Twenty power semiconductors in a sealed inverter shed 220 W, which this part passes to an air duct behind the case. Places are (x, y) from its middle, seen from inside, in mm.

- Stay under 85 °C in air of 45 °C, blown upward by three 80 mm fans.
- Close a window of 295 × 170 in the case's back to IP65, on a 5 × 5 sponge ring squeezed 32%. Sixteen M4 case screws: the border points of a 5 × 5 grid, pitch 76.5 × 46.
- M4 clamp screws: x 0, ±58.5, ±117 at y ±34. M4 thermistor screw: (-58, 0).
- M4 board posts: x -138, -28, 28, 56, 138 at y -78; x -84, 28, 138 at y 0; x -138, -84, 28, 56, 138 at y 78.
- Duct sides 363 apart, each with M5 screws at y 0, ±90, 6.5 behind the case. Through each side an M4 lock screw reaches up to 5 into the duct, at y -8, 71 behind the case.
- Room: 81 deep, y -117 to 120.
- 50,000 a year.

With 40 K to spend on 220 W, surface decides the design. Sixty-six fins, 67 mm tall and 228 mm long, give 66 × 2 × 0.067 × 0.228 = 2.0 m². They then need an average of only 220/(2.0 × 40) = 2.8 W/m²K, which leaves a margin for hot spots and warming air; the temperature is still to be tested.

The fins are 1.2 mm thick at 5.4 mm pitch. Gaps 4.2 mm wide and 67 mm deep, 16 to 1, are too narrow to extrude, so I skive them from 6063 bar. They run upward with the air and end 2 mm short of the room's limit. The outer fins stand 5.4 mm from the duct sides, which clears the lock screws by 0.4 mm.

The base is 12 mm thick. Its M4 threads are 8 mm deep and stay blind, and its edges have room for the M5 threads.

A milled groove, 6 mm wide and 3.4 mm deep, squeezes the 5 mm sponge by 32%. It runs outside the window and all sixteen case screws, so no screw hole can let water in.

The part in build123d (millimetres):

```python
"""Heat sink. The semiconductors' face is z = 0; the fins run along y, with the air."""

from build123d import *

MID_Z = 362
BACK_Y = 139
SINK_W, SINK_H, SINK_Z, SINK_BASE = 363, 228, 413, 12
FIN_T, FIN_PITCH, FIN_H, FINS = 1.2, 5.4, 67, 66  # the duct sides close the two outer channels
GROOVE, GROOVE_R, GROOVE_W, GROOVE_DEEP = (326, 208), 12, 6, 3.4  # on its middle line
SINK_SCREWS = [(76.5 * i, SINK_Z + 46 * k) for i in range(-2, 3) for k in range(-2, 3) if 2 in (abs(i), abs(k))]
SINK_TAP, RAIL_TAP = 8, 11
THERMISTOR_AT = (-58, SINK_Z)
RAIL_SCREW_Y, RAIL_SCREW_Z = BACK_Y + 6.5, [SINK_Z + 90 * k for k in (-1, 0, 1)]
LOW_ROW, HIGH_ROW = SINK_Z - 78, SINK_Z + 78
FAN_POSTS = [(x, z) for z in (SINK_Z, HIGH_ROW) for x in (-84, 28)]
GRID_SUPPLY_SCREWS = [(x, LOW_ROW) for x in (-28, 28)]
STACK_X = (56, 138)
CONTROL_POSTS = [(x, z) for x in STACK_X for z in (LOW_ROW, HIGH_ROW)] + [(STACK_X[1], SINK_Z)]
SINK_BOARD_SCREWS = [(-138, LOW_ROW), (-138, HIGH_ROW)]
SINK_POSTS = SINK_BOARD_SCREWS + GRID_SUPPLY_SCREWS + FAN_POSTS + CONTROL_POSTS
COLUMN_PITCH = 58.5
ROW_DZ = 34
CLAMPS = [(COLUMN_PITCH * i, SINK_Z + ROW_DZ * k, 90 - 90 * k) for i in range(-2, 3) for k in (1, -1)]


def about(points, centre=(0, MID_Z)):
    return [(p[0] - centre[0], p[1] - centre[1]) for p in points]


HANG = (Align.CENTER, Align.CENTER, Align.MAX)
CUT = Mode.SUBTRACT


def gasket_ring(width):
    with BuildSketch(mode=Mode.PRIVATE) as ring:
        RectangleRounded(GROOVE[0] + width, GROOVE[1] + width, GROOVE_R + width / 2)
        RectangleRounded(GROOVE[0] - width, GROOVE[1] - width, GROOVE_R - width / 2, mode=CUT)
    return ring.sketch


centre, groove = (0, SINK_Z), gasket_ring(GROOVE_W)
with BuildPart() as sink:
    Box(SINK_W, SINK_H, SINK_BASE, align=HANG)
    extrude(groove, amount=-GROOVE_DEEP, mode=CUT)
    with Locations(about(SINK_SCREWS + SINK_POSTS + CLAMPS + [THERMISTOR_AT], centre)):
        Cylinder(2, SINK_TAP, align=HANG, mode=CUT)
    for s in (-1, 1):
        with BuildSketch(Plane.YZ.offset(s * SINK_W / 2)):
            with Locations([(z - SINK_Z, BACK_Y - RAIL_SCREW_Y) for z in RAIL_SCREW_Z]):
                Circle(2.5)
        extrude(amount=-s * RAIL_TAP, mode=CUT)
    with BuildSketch(Plane.XY.offset(-SINK_BASE)):
        with GridLocations(FIN_PITCH, 0, FINS, 1):
            Rectangle(FIN_T, SINK_H)
    extrude(amount=-FIN_H)

result = sink.part
```
